Needed: 1,500 a year of the joint between a balancer's pull rod and a pin on a robot's arm. A spherical roller bearing of 62 mm outside diameter and 25 mm width sits centrally on the pin's axis. The rod, 40 mm thick, ends in a flat face 60 mm from that axis and can take a thread in its end. The pin is held in a fork with a gap of 44 mm, and round the pin the arm leaves a hollow of 45 mm radius. The hollow's wall stands only toward the arm's shoulder, up to 35° on each side of the line from the pin to the shoulder's axis, 240 mm away; beside the hollow the arm is round, with a radius of 205 mm about that axis. The pull reaches 27 kN while the joint swings through about 183°: the rod comes within 96° of that line with its upper side toward the arm, and within 81° with its lower side. The surroundings are full of tile dust, so the bearing, which has a grease groove in its outer ring, must be greased in place.

The shape is flat, so I cut it by plasma from 35 mm S355 plate and machine only what must fit. In the 44 mm fork that leaves 4.5 mm on each side.

The head is 84 mm across, 3 mm clear of the hollow. The bearing's seat is bored 61.97 mm for a light press fit, 30 mm deep, and ends at a 5 mm shoulder, which centres the bearing in the plate. Beside the bearing 11 mm of metal remains; across both sides the pull gives 27,000 / 800 = 34 MPa.

The shank is 40 mm wide, like the rod, and its butt face is milled square. A thread of M24 x 2 takes a stud: 27,000 / 384 = 70 MPa. Its hole is blind: if it ran through into the bearing's seat, the thread would be 24 mm wide there and the bearing's ring, between its 1 mm corners, only 23 mm, so grease would escape past the ring's edge instead of entering the bearing. It is drilled 23 mm deep (27 mm with the drill's 140° point), which leaves 2 mm of metal before the seat, and tapped 17 mm deep. I ask the rod's designer for a stud that stands 16 mm out of the rod, so that the faces meet before it reaches the thread's end. On those 16 mm the thread, with half its length counted as metal, shears at 27,000 / (π x 22 x 16 / 2) = 49 MPa. Between head and shank the outline has flats at 45°, and one of them takes an M10 x 1 grease nipple, whose hole opens into the bearing's seat. The nipple stands 10.5 mm out, 52.5 mm from the pin's axis and so beyond the hollow's radius. The eye must therefore be fitted with the nipple on the rod's upper side: there it comes no nearer than 96 - 45 = 51° to the line to the shoulder, and passes the arm with about 4 mm to spare. On the lower side it would come to 81 - 45 = 36° and strike the arm.

The model, in CadQuery:

```python
"""Rod eye. The crank pin lies along z, and the shank points to +y."""

import math
import cadquery as cq

GRIP = 0.03
EYE_R = 42
EYE_T = 35
EYE_SHANK = 40
EYE_BEARING = (30, 62, 25)
EYE_REACH = 60

flat = EYE_R * math.cos(math.radians(45))
neck = (EYE_SHANK / 2, EYE_R * math.sqrt(2) - EYE_SHANK / 2)

eye = (
    cq.Workplane("XY", origin=(0, 0, -EYE_T / 2))
    .moveTo(flat, flat)
    .lineTo(*neck)
    .lineTo(EYE_SHANK / 2, EYE_REACH)
    .lineTo(-EYE_SHANK / 2, EYE_REACH)
    .lineTo(-neck[0], neck[1])
    .lineTo(-flat, flat)
    .threePointArc((0, -EYE_R), (flat, flat))
    .close()
    .extrude(EYE_T)
)
eye = eye.edges(
    cq.selectors.BoxSelector((-neck[0] - 1, neck[1] - 1, -1), (neck[0] + 1, neck[1] + 1, 1))
).fillet(8)

# shoulder and bearing seat
eye = (
    eye.cut(cq.Workplane("XY").circle((EYE_BEARING[1] - 6) / 2).extrude(EYE_T, both=True))
    .cut(
        cq.Workplane("XY", origin=(0, 0, -EYE_BEARING[2] / 2))
        .circle((EYE_BEARING[1] - GRIP) / 2)
        .extrude(EYE_T)
    )
)
# the seat's rim lies between the neck fillets and the eye's outside in radius
eye = eye.faces(">Z").edges(cq.selectors.RadiusNthSelector(1)).chamfer(1)

# stud, M24 x 2
stud_d, stud_depth, stud_pitch = 24, 17, 2
drill_r = (stud_d - stud_pitch) / 2
drill_depth = stud_depth + 3 * stud_pitch
point = drill_r / math.tan(math.radians(70))  # length of the drill's point
stud = (
    cq.Workplane("XY")
    .polyline([
        (0, EYE_REACH + 1),
        (stud_d / 2, EYE_REACH + 1),
        (stud_d / 2, EYE_REACH - stud_depth),
        (drill_r, EYE_REACH - stud_depth),
        (drill_r, EYE_REACH - drill_depth),
        (0, EYE_REACH - drill_depth - point),
    ])
    .close()
    .revolve(360, (0, 0, 0), (0, 1, 0))
)
eye = eye.cut(stud)  # blind, so that no grease escapes past the bearing's ring

# grease inlet, M10 x 1
inlet = (
    cq.Workplane(cq.Plane((0, 0, 0), (1, 1, 0), (-1, 1, 0)))
    .workplane(offset=EYE_R - 12)
    .circle(10 / 2)
    .extrude(12 + 1)
)
eye = eye.cut(inlet)

result = eye
```
